Please design the sheet for a servo motor's stator core. The core is 100 mm long, and we need 858,000 sheets a year.

All sizes are from the motor's axis. Outside, an aluminium frame with a 128.0 mm bore is heated to 160 °C and shrunk on; at 120 °C in service it must still hold 57 N m. Inside turns a ten-pole rotor of 74.6 mm diameter with a running gap of 0.7 mm. Its field in the gap is about 0.9 T and alternates at 250 Hz.

There are twelve teeth, each with its own coil: 11 rows and three layers of round wire at 1.4 mm pitch, over a 0.25 mm liner. A needle lays the 1.38 mm wire through the slot's mouth. An insulating web of 0.8 mm parts neighbouring coils. The stacking fixture has one key, just under 3 mm wide, at the rim.

At 250 Hz the sheet's loss is the first concern. Eddy loss goes with thickness squared, so 0.35 mm M270-35A has half that of 0.5 mm sheet. The volume pays for a progressive die.

The bore is 74.6 + 2 x 0.7 = 76 mm. One tooth collects the field of 19.9 mm of bore; at 0.9 T that gives 19.9 x 0.9 / 11.5 = 1.6 T in a tooth 11.5 mm wide. The yoke carries half of a tooth's flux and is at least 6.2 mm thick, against half a tooth's 5.75.

The outside is 128.22 mm. The hot frame opens by 0.41 mm and drops over it; at 120 °C about 0.07 mm of grip remains.

The slot's floor is flat beside each tooth, so the first row of wire lies square. Shoes hold the coil in and leave a mouth of 3.4 mm for the needle. The key's notch, 3 mm wide, lies behind a tooth, where it doesn't narrow the yoke.

The model, in FreeCAD:

```python
"""Stator lamination."""

import math

import FreeCAD as App
import Part
from FreeCAD import Vector

LAMINATION_T = 0.35
STATOR_SEAT = 128
STATOR_BORE = 76
STATOR_SHRINK = 0.22  # the frame goes on at 160 C; it loses 0.15 of this at 120 C, and then still holds 700 N m
NOTCH_W, NOTCH_DEPTH = 3, 2  # in the rim, for the key of the stacking and shrinking fixtures
TEETH, TOOTH_W, TOOTH_ROOT = 12, 11.5, 56.6
SLOT_FLOOR_W, SLOT_MOUTH = 24, 3.4  # the flat seat of a coil; the way in for the winding needle
SHOE_TIP, SHOE_ROOT = 39.2, 39.8  # the back of a tooth's shoe, from the axis: at the slot's mouth and at the flank

Z_AXIS = Vector(0, 0, 1)


def polar(radius, angle):
    return radius * math.cos(math.radians(angle)), radius * math.sin(math.radians(angle))


def beside_tooth(out, across):
    """A point in the slot on the X axis, measured along the next tooth and from its middle."""
    (rx, ry), (tx, ty) = polar(out, 180 / TEETH), polar(across, 180 / TEETH - 90)
    return rx + tx, ry + ty


def both_sides(side):
    """Mirrors half a section about the X axis."""
    return [(x, -y) for x, y in side] + side[::-1]


SLOT_SIDE = [(SHOE_TIP, SLOT_MOUTH / 2), beside_tooth(SHOE_ROOT, TOOTH_W / 2), beside_tooth(TOOTH_ROOT, TOOTH_W / 2), beside_tooth(TOOTH_ROOT, SLOT_FLOOR_W / 2)]
SLOT_OUTLINE = both_sides([(STATOR_BORE / 2 - 2, SLOT_MOUTH / 2), *SLOT_SIDE])


def toothed_ring(bore, outside):
    # the seams of the cylinders lie in the rim notch and in a slot's mouth
    rim = Part.makeCylinder(outside / 2, LAMINATION_T).rotated(Vector(), Z_AXIS, -90)
    hole = Part.makeCylinder(bore / 2, LAMINATION_T).rotated(Vector(), Z_AXIS, 180 / TEETH)
    points = [Vector(x, y, 0) for x, y in SLOT_OUTLINE]
    slot = Part.Face(Part.makePolygon(points + points[:1])).extrude(Vector(0, 0, LAMINATION_T))
    slots = [slot.rotated(Vector(), Z_AXIS, (i + 0.5) * 360 / TEETH) for i in range(TEETH)]
    return rim.cut(hole).cut(slots)


def rim_notch():
    """Behind the lowest tooth."""
    return Part.makeBox(NOTCH_W, 2 * NOTCH_DEPTH, LAMINATION_T, Vector(-NOTCH_W / 2, -NOTCH_DEPTH - STATOR_SEAT / 2, 0))


lamination = toothed_ring(STATOR_BORE, STATOR_SEAT + STATOR_SHRINK).cut(rim_notch())

result = lamination
Part.show(result)
```
